A lid is needed for the ball socket in a prosthetic ankle. Datum: the ball's centre, x to the toe, z up.

- It rests on an aluminium frame at z 1. The frame's top is 45 mm wide and runs from x -35 to 34, with an open pocket of 39 × 37 mm in the middle that must be covered.
- The frame has M4 tapped holes at x ±23.5, y 0 and ±9.5.
- A plastic retaining ring with a 29.8 mm neck rises through the lid to z 5. It must slide, but the ball must not be able to spread it.
- An O-ring, 30 mm inside with a 3 mm cord, pushes up from below with 170 N. In swing the foot's weight, under 1 kg, is added.
- Load on the heel lifts the ball against the plastic ring, because a tendon link 52 mm behind the ball pushes the shank up. With the proof load of 1300 N on the heel's end, 81 mm behind the ball, the link pushes with 1300 × 81 / 52 = 2025 N. It leans 14°, so 1960 N of that points up, and the ball lifts with 1960 - 1300 = 660 N. The lid must hold this; it takes the place of the 170 N and isn't added to it.
- The shank above tilts up to 18°, so the lid should stay low.
- Rain and sweat; 20 a year.

The lid is a plate only 2 mm thick, and the 660 N from the heel decides whether that is enough. Each row of screws holds 330 N, on average 13 mm from the O-ring's push, which bends the lid with 4300 N mm. Across the bore, plate and rim together have a section modulus of 13 mm³, so the stress is about 330 MPa. 7075-T6 yields near 500 MPa, so the plate holds. The neck of the plastic ring needs support up to z 5, and a raised rim 35 mm across gives it there without thickening the whole plate. The 30 mm bore leaves 0.1 mm a side: enough to slide, too little for the ball to push through. The bore's lower edge is broken, so the neck enters easily.

In plan the plate is 57 × 39 mm. That covers the pocket by 1 mm at the sides and 9 mm at the ends, where the screws are. Six holes of 4.5 mm match the frame.

It is milled from 7075-T6: rim, bore, outline and holes from one side, then the back is faced off. Anodising protects it from sweat.

The part in FreeCAD (millimetres):

```python
"""Socket flange. It shuts the socket, squeezes the O-ring, and hoops the lip ring so that the ball can't spread it."""

import FreeCAD as App
import Part
from FreeCAD import Vector

CLEARANCE = {4: 4.5, 5: 5.5, 6: 6.4, 8: 8.4}
edge_break = 0.3
frame_top = 1
flange_l, flange_w = 57, 39
flange_t, flange_corner = 2, 4
ring_d, ring_h, ring_chamfer = 35, 2, 1
flange_bore = 30
flange_screws = [(x, y) for x in (-23.5, 23.5) for y in (-9.5, 0, 9.5)]

ring_top = frame_top + flange_t + ring_h
base = Vector(0, 0, frame_top)

plate = Part.makeBox(flange_l, flange_w, flange_t, Vector(-flange_l / 2, -flange_w / 2, frame_top))
plate = plate.makeFillet(flange_corner, [e for e in plate.Edges if abs(e.Length - flange_t) < 1e-3])

ring = Part.makeCylinder(ring_d / 2, ring_top - frame_top, base)
ring = ring.makeChamfer(ring_chamfer, [e for e in ring.Edges if e.CenterOfMass.z > ring_top - 1e-3])

flange = plate.fuse(ring).removeSplitter()
flange = flange.cut(Part.makeCylinder(flange_bore / 2, ring_top - frame_top, base))
flange = flange.cut(Part.makeCone(flange_bore / 2 + edge_break, flange_bore / 2, edge_break, base))
for x, y in flange_screws:
    flange = flange.cut(Part.makeCylinder(CLEARANCE[4] / 2, flange_t, Vector(x, y, frame_top)))

result = flange
Part.show(result)
```
